The power switch of a school robot needs a finger button.

Heights are from the circuit board. The latching switch is 5.8 square and 7 high. Its stem, 2.8 square, ends at 10, travels 2 down and stays 1.3 down while the switch is on. A cover 1.8 thick has its outer face at 6.5, with an opening 13.4 wide and 11 high centred on the stem. A round pillar of the cover, 9 across, stands under it, centred 10.7 above the stem and 1.2 to one side.

The button goes on before the cover. It must not fall or be pulled out afterwards, and it should be impossible to fit wrongly. Finger force is about 2 N. We need 20,000 a year and want no side action in the tool.

The travel decides how the cap holds. The stem stands 3 above the switch and goes down 2, so the socket can be only 0.8 deep, which leaves 0.2 above the switch when pressed. Four small ribs in the socket, each crushed by 0.1, grip the stem.

That grip is too short to trust against pulling. A flange 1.2 thick therefore lies 0.5 under the cover and reaches past the opening's upper and lower edges. It is hollowed to clear the pillar by 0.5, on both edges, so the cap also fits turned half round.

With the switch on, this is not enough. The stem then stays 1.3 down and the flange lies 1.8 under the cover, so a pull lifts the cap 1 clear of the stem. It cannot leave the cover, but its 0.5 play in the opening could keep a plain socket, only 0.1 wider than the stem on each side, from finding the stem again. Eight ribs inside the skirt therefore pass the switch with 0.3 to spare on each side at their lower end and 0.2 at the top. Leaning as far as they allow, the cap brings its socket up to 0.5 out of line, and the stem has 0.1 play of its own. So the socket's mouth is 4 square, which catches a stem 0.6 off, and narrows over 0.35 to the four small ribs. A press then guides the cap back on.

The lead-in leaves the small ribs 0.45 of the socket's depth to grip. With the switch off, a pull lifts the cap only 0.5: the stem slips out of their grip but stays in the mouth.

The cap is 12.4 × 10, with 0.5 play in the opening, and stands 4.7 proud, or 2.7 when pressed. Its skirt goes down round the switch and stays 1 above the board at full travel.

In ABS it parts under the flange. Everything else draws straight.

The model, in build123d:

```python
"""Blue cap. Its skirt goes down round the switch; its flange lies on z = 0, which is 3 above the board, and y points up the cover.
SHOULDER (the cover's outer face), BOARD_TOP and BLUE_TOP are heights from the back of the case, 20.5 behind the board's face."""

from build123d import *

DRAFT = 1
SHOULDER = 27
COVER_WALL = 1.8
SHOULDER_SCREWS = ((-39.5, 41), (39.5, 41))
PILLAR_R = 4.5  # the cover's pillar round each of these screws
BOARD_TOP = 20.5
POWER_AT = (38.3, 30.3)
LATCH = (5.8, 7, 10, 2.8)  # body, its height, top of the stem, square of the stem
BLUE = (12.4, 10)
BLUE_TOP = 31.7
BLUE_SOCKET = 0.8  # depth on the stem
LEAD_IN = (4, 2.4, 0.4)  # into the socket: square at its mouth, square at its end, depth
SKIRT_RIB = (0.6, 4, 0.3)  # thickness, distance apart, and play round the switch at the skirt's edge; draft leaves 0.2 at the top
CAP_WALL = 1.2
CAP_PLAY = 0.5  # round the cap, and over its flange
CRUSH_RIB = (0.5, 0.1)  # radius of the four ribs in a cap's socket, and how far the stem crushes each
BLUE_FOOT = SHOULDER - COVER_WALL - CAP_PLAY - CAP_WALL


def stem_socket(square):
    """A square socket that clears a switch's stem, but for a crush rib on each side."""
    radius, crush = CRUSH_RIB
    with BuildSketch() as socket:
        Rectangle(square + 2 * crush, square + 2 * crush)
        with PolarLocations(square / 2 - crush + radius, 4):
            Circle(radius, mode=Mode.SUBTRACT)
    return socket.sketch


height, seat = BLUE_TOP - BLUE_FOOT, BOARD_TOP + LATCH[2] - BLUE_FOOT
pillar = Vector(SHOULDER_SCREWS[1]) - Vector(POWER_AT)
with BuildPart() as cap:
    with BuildSketch():
        RectangleRounded(*BLUE, 1.5)
    extrude(amount=height, taper=DRAFT)
    fillet(cap.faces().sort_by(Axis.Z)[-1].edges(), 0.6)
    with BuildSketch():  # keeps it under the cover
        RectangleRounded(BLUE[0] - 3.4, BLUE[1] + 2 * CAP_WALL, 0.4)
        with Locations(pillar, -pillar):  # clear of the cover's pillar, whichever way round it is fitted
            Circle(PILLAR_R + CAP_PLAY, mode=Mode.SUBTRACT)
    extrude(amount=CAP_WALL)
    with BuildSketch():
        RectangleRounded(BLUE[0] - 2 * CAP_WALL, BLUE[1] - 2 * CAP_WALL, 0.5)
    extrude(amount=seat - BLUE_SOCKET, taper=DRAFT, mode=Mode.SUBTRACT)
    with BuildSketch():  # ribs that keep a lifted cap in line with the stem, two on each side of the switch
        with GridLocations(SKIRT_RIB[1], 0, 2, 1):
            Rectangle(SKIRT_RIB[0], BLUE[1] - CAP_WALL)
        with GridLocations(0, SKIRT_RIB[1], 1, 2):
            Rectangle(BLUE[0] - CAP_WALL, SKIRT_RIB[0])
        Rectangle(LATCH[0] + 2 * SKIRT_RIB[2], LATCH[0] + 2 * SKIRT_RIB[2], mode=Mode.SUBTRACT)
    extrude(amount=seat - BLUE_SOCKET, taper=-DRAFT)
    with BuildSketch(Plane.XY.offset(seat - BLUE_SOCKET)):  # lead-in, which also slopes the ends of the crush ribs
        Rectangle(LEAD_IN[0], LEAD_IN[0])
    with BuildSketch(Plane.XY.offset(seat - BLUE_SOCKET + LEAD_IN[2])):
        Rectangle(LEAD_IN[1], LEAD_IN[1])
    loft(ruled=True, mode=Mode.SUBTRACT)
    extrude(stem_socket(LATCH[3]), amount=seat, mode=Mode.SUBTRACT)

result = cap.part
```
